An unmanned aircraft hangs from this cross plate when its parachute opens. 40 are needed each year. x is measured from the centreline, z up from the leading edge's plane, in mm.

**Loads**
- Two 4 mm shackle pins at x ±16, z 52, each pulled with 325 N, aft and up at 45°, through its shackle's bow 16 above it. Metal plates 64 x 14 x 2, of aluminium 6061-T6, centred on z 52, are bonded to both faces and share the pins.

**Neighbours**
- Side webs 3 thick, 237 apart inside, slotted from z -15 to 15.
- Skins above and below, at about z 78 and -48 on the centreline. Between about x ±31 the parachute's hatch takes the upper skin's place; it isn't bonded to the plate, and swings away before the pull comes.
- Lengthwise beams 3 thick at x ±34 hook over the plate from above, down to z 56.
- A parachute tub is bonded to the aft face at x ±30, z 12.

**Passages**
- The shackles swing free above their pins.
- Motor leads and cooling air pass low in the middle, other cables at the sides.

The parachute's pull decides the thickness. It splits into 325 x 0.71 = 230 N up and as much aft. On 4 mm of wood alone a pin would press up with 230 / (4 x 4) = 14 MPa. The metal plates are far stiffer than wood and take nearly all of it, 115 N each. The aft part acts 16 mm above the pin and tips the shackle, which adds 230 x 16 / 6 = 613 N on the front plate. There the pin presses with 728 / (4 x 2) = 91 MPa, a third of the 275 MPa at which the aluminium yields. The glue under that plate passes the load of both pins to the wood at about 1.7 MPa. Birch plywood stands some 2.5 MPa between its plies, so 4 mm will do. Laser cutting gives the outline and all openings in one go.

The plate fills the space between the skins and ends in two tabs that go through the side webs. Above z 59, the top edge of the metal plates, a notch 48 mm wide frees the shackles. Two 3.2 mm slots take the beams, which carry the aft part of the pull. A thin plate would only bend under it.

Motor leads and air pass through a low opening of 96 x 31 mm. Two side openings of 46 x 54 mm pass cables and save mass. All three have 10 mm corners. The panel between them stays solid for the tub's feet and to lead the pull down into the webs.

The model, in CadQuery:

```python
"""Middle bulkhead, drawn flat: X is the aircraft's x, Y its z, and Z runs forward from the aft face."""

import math
import cadquery as cq

bond = 0.18
glue_line, land = 0.19, 0.4  # between the skins; the upper one's edges are faced flat by so much
seam_x = 700  # where the winglets join
root_edge, kink_x, edge_sweep = 775, 147, 19.5  # trailing edge
camber, reflex = 0.14, 0.8  # reflexed mean line
washout, washout_x, washout_chord = 10, 350, 200  # the trailing edge rises toward the tip
stations = ((0, 0, 68, 61, -0.4), (36, 16, 66, 60, -0.4), (63, 45, 62, 57, -0.35), (90, 85, 56, 52, -0.25), (132, 158, 44, 41, 0), (168, 223, 35, 32, 0.2),
            (192, 260, 31, 28, 0.3), (220, 291, 28, 25, 0.4), (257, 325, 26, 23, 0.45), (330, 390, 24, 21, 0.45), (500, 540, 19, 17, 0.45), (700, 719, 14, 12, 0.45))
spine = ((250, 36, 136, 2.0, 30), (380, 70, 140, 2.0, 32), (480, 77, 104, 2.2, 36), (580, 78, 72, 2.5, 40), (680, 77, 52, 2.9, 36), (775, 75, 41, 3.2, 28))
ply = 3
thick_ply = 4
play = 0.2
web_x = 120
middle_y = 462
bulkhead_tabs = (-15, 15)
beam_x = 34
beam_shoulder = 56
elevon_x = 315
bay_tongue = (24, 36, 452)
anchor_x = 16
anchor_z = 52
anchor_d = 4
bridle_plate = (64, 14, 2)
edge_slope = math.tan(math.radians(edge_sweep))


def fair(rows, column, both=False):
    """A batten through one column of a table; both: mirrored about the centreline."""
    points = [(r[0], r[column]) for r in rows]
    xs, ys = zip(*([(-x, y) for x, y in points[:0:-1]] if both else []), *points)
    steps = [b - a for a, b in zip(xs, xs[1:])]
    rates = [(b - a) / h for a, b, h in zip(ys, ys[1:], steps)]
    carry, bend = [0] * len(xs), [0] * len(xs)
    for i in range(1, len(steps)):
        pivot = 2 * (steps[i - 1] + steps[i]) - steps[i - 1] * carry[i - 1]
        carry[i], bend[i] = steps[i] / pivot, (6 * (rates[i] - rates[i - 1]) - steps[i - 1] * bend[i - 1]) / pivot
    for i in range(len(steps) - 1, 0, -1):
        bend[i] -= carry[i] * bend[i + 1]

    def batten(x):
        i = min(max(sum(knot <= x for knot in xs) - 1, 0), len(steps) - 1)
        a, b, h = x - xs[i], xs[i + 1] - x, steps[i]
        return (bend[i] * b**3 + bend[i + 1] * a**3) / (6 * h) + (ys[i] / h - bend[i] * h / 6) * b + (ys[i + 1] / h - bend[i + 1] * h / 6) * a
    return batten


def blend(a, b, width):
    """The greater of two heights, with a fillet where they cross."""
    return max(a, b) + max(1 - abs(a - b) / width, 0) ** 3 * width / 6


def spaced(first, last, count):
    return [first + (last - first) * k / count for k in range(count + 1)]


def leading(x):
    return fair(stations, 1, True)(x)


def trailing(x):
    return root_edge + blend(abs(x) - kink_x, 0, 30) * edge_slope


def mean(x, share):
    chord = trailing(x) - leading(x)
    twist = washout * blend(abs(x) - washout_x, 0, washout_x - elevon_x) / (seam_x - washout_x)
    return twist * max(1 - chord * (1 - share) / washout_chord, 0) ** 2 + camber * chord * share * (1 - share) * (reflex - share)


def thickness(x, share, side):
    thinning = fair(stations, 4, True)(x)
    curve = lambda t: math.sqrt(t) * (1 - t) * (1 - thinning * t)
    sunk = land * (2 * share - 1) ** 6 if side > 0 else 0
    return glue_line / 2 - sunk + fair(stations, 2 if side > 0 else 3, True)(x) * curve(share) / curve(1 / 3 - thinning / 8)


def mould(x, y, side):
    """Height of the inside of the upper (side 1) or lower (-1) skin."""
    share = max((y - leading(x)) / (trailing(x) - leading(x)), 0)
    z = mean(x, share) + side * thickness(x, share, side)
    if side > 0 and y > spine[0][0]:
        top, half, fullness, width = (fair(spine, k)(y) for k in (1, 2, 3, 4))
        z = blend(z, top * (1 - (abs(x) / half) ** fullness), width)
    return z


def level(x, y, side, out):
    """Height of the surface that lies so far outside the inside of a skin."""
    z = mould(x, y, side)
    return z + side * out * math.hypot(1, (mould(x + 0.01, y, side) - z) * 100, (mould(x, y + 0.01, side) - z) * 100)


def plate_height(y, t, x, side):
    return side * min(side * level(x, y + e, side, -bond) for e in (-t / 2, t / 2))


def plate(y, t, first, last, count=40):
    """The room between the skins along a line in plan."""
    shares = spaced(0, 1, count)
    places = [first + (last - first) * (u + u * u * (3 - 2 * u)) / 2 for u in shares]
    lower, upper = ([(x, plate_height(y, t, x, side)) for x in places] for side in (-1, 1))
    return (
        cq.Workplane("XY")
        .spline(lower, parameters=shares)
        .lineTo(*upper[-1])
        .spline(upper[::-1], parameters=shares)
        .close()
        .extrude(t)
    )


def area(x0, x1, y0, y1, r=0):
    patch = cq.Workplane("XY").center((x0 + x1) / 2, (y0 + y1) / 2).rect(abs(x1 - x0), abs(y1 - y0)).extrude(thick_ply)
    return patch.edges("|Z").fillet(r) if r else patch


def mortise(at, t, low, high):
    return area(at - (t + play) / 2, at + (t + play) / 2, low - play / 2, high + play / 2)


inner = web_x - ply / 2
bulkhead = (
    plate(middle_y, thick_ply, -inner, inner, 60)
    .union(area(-inner - ply, inner + ply, *bulkhead_tabs))
    .cut(area(-48, 48, -40, -9, 10))
    .cut(area(-bay_tongue[0], bay_tongue[0], anchor_z + bridle_plate[1] / 2, 100, 3))
)
for hand in (1, -1):
    bulkhead = bulkhead.cut(mortise(hand * beam_x, ply, beam_shoulder, 90))
    bulkhead = bulkhead.cut(area(hand * 60, hand * 106, -24, 30, 10))

result = (
    bulkhead
    .pushPoints([(anchor_x, anchor_z), (-anchor_x, anchor_z)])
    .circle((anchor_d + play) / 2)
    .cutThruAll()
)
```
